A link is wanted between the rocker of a robot's knee and its shin. It pulls and pushes with up to 3,100 N as the knee bends from 0 to 128°; in steady work the force is 1,740 N.

Take the rocker's pin as (0, 0) and the shin's pin as (149, 0). Both pins are 8 mm and turn in this link under load, without grease. At the first pin the link runs between ears 14.4 mm apart; at the second it stands in a slot 25 mm wide.

Four things come into its way. With the leg straight, a round boss of 15 mm radius stands at (99.6, −20.7), and the straight edge of the strut that carries it runs from (93, −7.2) through (60, −32). With the leg shut, a 16 mm shaft crosses at (49.7, −2.6). A 4.5 mm power cable crosses the mouth of the shin's slot; with the knee at 100° it lies at (74, −6.4). The link must clear them all.

We build 60 a year.

A straight bar 18 mm deep would run 3.3 mm into the boss and right through the shaft. So the link is an S. It passes below the shaft, round a hollow of 11 mm radius, and above the boss with a second hollow of the same radius. That leaves about 1.3 mm at the shaft and 1.8 mm at the boss, but only 0.8 mm at the boss's strut.

No bend clears the cable, for the link sweeps right across it: they meet at about 89°, and further on the link presses the cable toward the shaft. So I ask the harness's designer to lead it through the shin below the slot, before the knee is bent that far. The shin has a window there, 145 to 190 mm down from the link's pin, and 8 mm of metal between slot and window keeps the link away from the cable.

The bends cost bending stress. The middle of the first lies 21.5 mm off the line between the pins, so the moment is 3,100 × 21.5 = 67 N m. On a straight section of 14 × 18 mm that is 88 MPa. The tight curve raises it to 127 MPa on the inside, and 12 MPa of direct stress makes 139 MPa. 7075-T6 aluminium yields at about 500 MPa, so it carries this peak with room to spare. In fatigue there is less room: polished 7075 lasts some 500 million reversals at 160 MPa, and a milled surface fewer. So the peak must not come at every stride; steady work at 1,740 N makes 78 MPa, which the link bears.

I mill it from plate and ream both 10 mm seats in one set-up, so the pins stay parallel. PTFE-lined bushes in them run dry. The 14 mm thickness leaves 0.2 mm on each side between the ears.

CAD program (CadQuery, mm):

```python
"""Coupler. Bent round the knee's boss for the straight leg, and the other way round the ankle actuators' shaft for the shut one."""

import math
import cadquery as cq

LEAD_IN = 0.4
SPIDER_HALF = 7  # half the link's thickness
SPIDER_BUSH = 5  # the radius of its seats
COUPLER = 149
COUPLER_BENDS = ((51, -1.5), (107, -7))


def polar(r, angle, centre=(0, 0)):
    return (centre[0] + r * math.cos(math.radians(angle)), centre[1] + r * math.sin(math.radians(angle)))


def wrap(circles):
    """A closed wire that runs anticlockwise round circles (u, v, radius); a negative radius is a hollow."""
    pairs = list(zip(circles, circles[1:] + circles[:1]))
    normals = [math.degrees(math.atan2(b[1] - a[1], b[0] - a[0]) - math.acos((a[2] - b[2]) / math.dist(a[:2], b[:2]))) for a, b in pairs]
    outline = cq.Workplane("XY").moveTo(*polar(circles[0][2], normals[-1], circles[0]))
    for (a, b), before, after in zip(pairs, normals[-1:] + normals, normals):
        turn = (after - before) % 360 if a[2] > 0 else -((before - after) % 360)
        outline = outline.threePointArc(polar(a[2], before + turn / 2, a), polar(a[2], after, a))
        outline = outline.lineTo(*polar(b[2], after, b))
    return outline.close()


first, second = COUPLER_BENDS
coupler = (
    wrap([(0, 0, 9), (*first, 29), (*second, -11), (COUPLER, 0, 9), (*second, 29), (*first, -11)])
    .extrude(SPIDER_HALF, both=True)
    .faces(">Z")
    .workplane(origin=(0, 0, 0))
    .pushPoints([(0, 0), (COUPLER, 0)])
    .cskHole(2 * SPIDER_BUSH, 2 * (SPIDER_BUSH + LEAD_IN), 90)
)

result = coupler
```
